- Joins motor, propeller shaft and hull of a small boat's drive, and keeps water out of the hull.
- Datum: front face on the shaft's axis; z aft, y up, x across.
- Motor: 13 mm pilot, reaching z = 2.5 through a 2 mm bracket; screw heads 5.5 x 3 mm at x = ±12.5. The bracket's tab lies on y = 14, with an M4 screw at z = 14.55.
- Coupling: 12 mm diameter, z = 5.3 to 23.8; set screws at z = 8.3 and 20.8, turned from above.
- Shaft: 4 mm, in an 8 x 6 bush with an 8 x 3 lip seal and a 1.5 mm ring ahead of it; 12 mm thrust washer against z = 25.
- Stern tube: 11 mm end, pressed in 10 mm.
- Hull: 16.4 mm sleeve, z = 28 to 38, for two 13 x 2 O-rings; M3 inserts at x = ±11, y = -10, z = 8.3.
- Loads: 0.12 N m at stall; about 14 W of motor heat.
- 3,000 a year.

Motor, bush and tube must share one axis, and the motor's heat must get out. Both point to turned aluminium, 6061-T6, with the motor's pilot bore and the gland cut in one chucking.

The front is a 36 mm body, 28 mm long, with flats milled at y = -10 for the hull and +14 for the bracket. Its 13.05 mm chamber locates the motor and holds the coupling. Two 4 mm holes let a key reach the set screws and run on through the bottom, so the chamber drains.

Behind it a 16.2 mm spigot enters the sleeve. Groove roots of 13.2 mm leave 1.6 mm for each 2 mm ring: 20 % squeeze on centre. The spigot has 0.1 mm of play a side, so if the screws draw it hard against the sleeve, the squeeze is still 15 % on one side and 25 % on the other. The grooves end before the tube's seat begins, so at least 2.6 mm of wall remains under them.

At stall the two hull screws, 22 mm apart, each see at most 0.12 N m / 0.022 m = 5.5 N. Shallow pockets in the front face clear the motor's screw heads.

The part in CadQuery (millimetres):

```python
"""Drive housing. About its front face; z points aft and y up."""

import cadquery as cq

SLEEVE_X = 52
HOUSING_D, HOUSING_BODY, HOUSING_L, HOUSING_FLATS, HOUSING_SPIGOT, HOUSING_LEAD = 36, 28, 48, (-10, 14), 16.2, (1.5, 0.8)
O_GROOVE = (13.2, 2.65)
O_RINGS = (30.5, 34.2)
MOUNT_Y = 11
MOUNT_GRIP = 20
CHAMBER_D, CHAMBER_L, HEAD_BORE, HEAD_SINK, KEY_HOLE = 13.05, 25, 6.5, 3.5, 4  # the chamber takes the 13 mm pilot of the 540 can
BRACKET_T = 2
TUBE_BORE = 6
TUBE_SEAT = 11
TUBE_SEAT_L = 10
BUSH_D = 8
BUSH_L = 6
SEAL_L = 3
THRUST_T = 1
END_PLAY = 0.2
RING_L = 1.5
RING_SINK = 0.2
COUPLER_L = 18.5
COUPLER_SCREWS = (3, 15.5)
MOTOR_HOLES = 25
SIDES = (-1, 1)

HOUSING_X = SLEEVE_X - HOUSING_BODY
COUPLER_X = HOUSING_X + CHAMBER_L - END_PLAY - THRUST_T - COUPLER_L
KEY_HOLES = [COUPLER_X - HOUSING_X + z for z in COUPLER_SCREWS]  # along the housing; they reach the set screws, and drain the chamber


def turned(profile):
    """A solid of revolution about z from its (radius, z) profile."""
    return cq.Workplane("XZ").polyline(profile).close().revolve(360, (0, 0, 0), (0, 1, 0))


GLAND_L = RING_SINK + RING_L + SEAL_L + BUSH_L  # the bore for a ring, a seal and a bush
BRACKET_SCREW = sum(KEY_HOLES) / 2  # along the housing
HOUSING_BORE = [(CHAMBER_D + 0.6, 0), (CHAMBER_D, 0.3), (CHAMBER_D, CHAMBER_L), (BUSH_D + 0.6, CHAMBER_L), (BUSH_D, CHAMBER_L + 0.3), (BUSH_D, CHAMBER_L + GLAND_L), (TUBE_BORE, CHAMBER_L + GLAND_L),
                (TUBE_BORE, HOUSING_L - TUBE_SEAT_L), (TUBE_SEAT, HOUSING_L - TUBE_SEAT_L), (TUBE_SEAT, HOUSING_L - 0.3), (TUBE_SEAT + 0.6, HOUSING_L)]
MOTOR_SCREWS = [(side * MOTOR_HOLES / 2, 0) for side in SIDES]

r, spigot, (low, high), (lead, less), (root, width) = HOUSING_D / 2, HOUSING_SPIGOT / 2, HOUSING_FLATS, HOUSING_LEAD, O_GROOVE
housing = turned([
    (0, 0), (r - 0.5, 0), (r, 0.5), (r, HOUSING_BODY - 0.5), (r - 0.5, HOUSING_BODY),
    (spigot, HOUSING_BODY), (spigot, HOUSING_L - lead), (spigot - less, HOUSING_L), (0, HOUSING_L),
])
for z in O_RINGS:
    housing = housing.cut(cq.Workplane("XY", origin=(0, 0, z)).circle(spigot + 0.5).circle(root / 2).extrude(width))
housing = housing.cut(turned([(0, 0), *((d / 2, z) for d, z in HOUSING_BORE), (0, HOUSING_L)]))

below = [(-r, 0), (low, 0), (low, HOUSING_BODY), (-r, HOUSING_BODY)]
above = [(r, 0), (high - BRACKET_T, 0), (high, BRACKET_T), (high, HOUSING_BODY), (r, HOUSING_BODY)]  # room for the bracket's bend
for flat in (below, above):
    housing = housing.cut(cq.Workplane("YZ").polyline(flat).close().extrude(r, both=True))

housing = housing.cut(cq.Workplane("XY").pushPoints(MOTOR_SCREWS).circle(HEAD_BORE / 2).extrude(HEAD_SINK))
housing = (
    housing.copyWorkplane(cq.Workplane("ZX", origin=(0, high, 0)))
    .pushPoints([(z, 0) for z in KEY_HOLES])
    .hole(KEY_HOLE)
    .pushPoints([(KEY_HOLES[0], side * MOUNT_Y) for side in SIDES])
    .cboreHole(3.4, HEAD_BORE, high - low - MOUNT_GRIP)
    .pushPoints([(BRACKET_SCREW, 0)])
    .hole(4, high)  # M4
)

result = housing
```
